Design the closure for an adjuster port in the front of a pipette's handle: it keeps dirt and 70% ethanol wipes out, and a service technician must be able to take it out and put it back by hand or with a small blade. The port is an oval rebate of 5.4 × 8.4 mm in the rounded front, 0.76 deep at its middle and 0.43 at its sides, with an oval hole of 4.2 × 7.2 through the remaining 0.73 mm of wall. Measured inward from the rebate's floor, a Ø5.2 adjuster head on the same axis begins at 1.25 mm, and everything behind 3 mm is occupied. Nothing loads it but the fingers, and 20,000 a year are needed.

Repeated removal asks for a plastic that bends without cracking and ignores ethanol, so the cap is moulded in HDPE.

A 0.8 mm oval plate fills the rebate with 0.1 mm of play all round, except at its lower end, which is cut back to leave 0.3 mm. It is nearly flush at its middle and stands about 0.35 mm proud at its sides. Two legs, 1.6 wide and 0.7 thick, pass through the ends of the hole. They stand 5.7 mm apart inside, so they clear the Ø5.2 adjuster head by 0.25 mm on each side, and they end 2 mm deep.

Each leg has a bead that stands 0.2 mm beyond the hole's edge, just behind the wall. The beads are ramped on both sides, so the cap bows and lets go instead of tearing. The plate's lower end is undercut, which gives a small blade a place to pry.

Ethanol creeps through narrow slits, which sets the undercut and the beads. An undercut of 0.6 mm would run 0.1 mm past the hole's edge and leave a slit of 0.05 mm open beside the lower leg. The lower end is therefore cut back by only 0.2 mm at the face and 0.4 mm at the underside, so that 0.1 mm of it lies on the ledge. Beads that met the hole's edge only at 0.8 mm would let the plate lift by 0.07 mm. Their ramps start at 0.55 mm and meet the edge at 0.64 mm, so they press the plate down with 0.09 mm in hand for moulding tolerances.

That press leans the legs' tips inward by 0.1 to 0.15 mm, which leaves at least 0.1 mm of their 0.25 mm to the adjuster head. It also bows the plate's middle up by as much as 0.1 mm. So the ledge gets a smear of silicone grease each time the cap is put in, which fills the gap and doesn't dissolve in ethanol.

As drawn, the legs are too long to go in freely. While a bead passes through the hole it is pressed in by 0.2 mm, and the leg's tip, 1 mm further on, by about 0.35 mm. That is 0.1 mm more than its room beside the adjuster head, so the tips catch on the head. Before the cap is made, the legs must be shortened to end 1.4 mm deep, so that the beads are through the hole before the tips reach the head.

CAD program (build123d, mm):

```python
"""Calibration cap. Z = 0 is the rebate's floor, +Z points out of the handle, and the cap's lower end is at -Y."""

from build123d import *

LEDGE = 0.6
PORT_W = 5.4
PORT_H = 8.4

x, y, end = PORT_W / 2 - LEDGE, PORT_H / 2 - LEDGE, 0.1 - PORT_H / 2
with BuildPart() as cap:
    for z, more in ((0, -0.05), (-0.55, -0.05), (-1, 0.2), (-2, -0.15)):  # two legs with ramped beads, drawn free, which press the plate onto its greased ledge and bow the cap as they go in or out
        with BuildSketch(Plane.XY.offset(z)):
            Ellipse(x + more, y + more)
    loft(ruled=True)
    Box(1.6, 20, 20, mode=Mode.INTERSECT)
    Box(20, 2 * y - 1.5, 20, mode=Mode.SUBTRACT)
    with BuildSketch():
        Ellipse(PORT_W / 2 - 0.1, -end)
    extrude(amount=0.8)
    with BuildSketch(Plane.YZ):  # the lower end is undercut for a small blade, short of the hole's edge
        Polygon((end, 0), (end + 0.4, 0), (end + 0.2, 0.4), (end + 0.2, 0.8), (end, 0.8), align=None)
    extrude(amount=2, both=True, mode=Mode.SUBTRACT)

result = cap.part
```
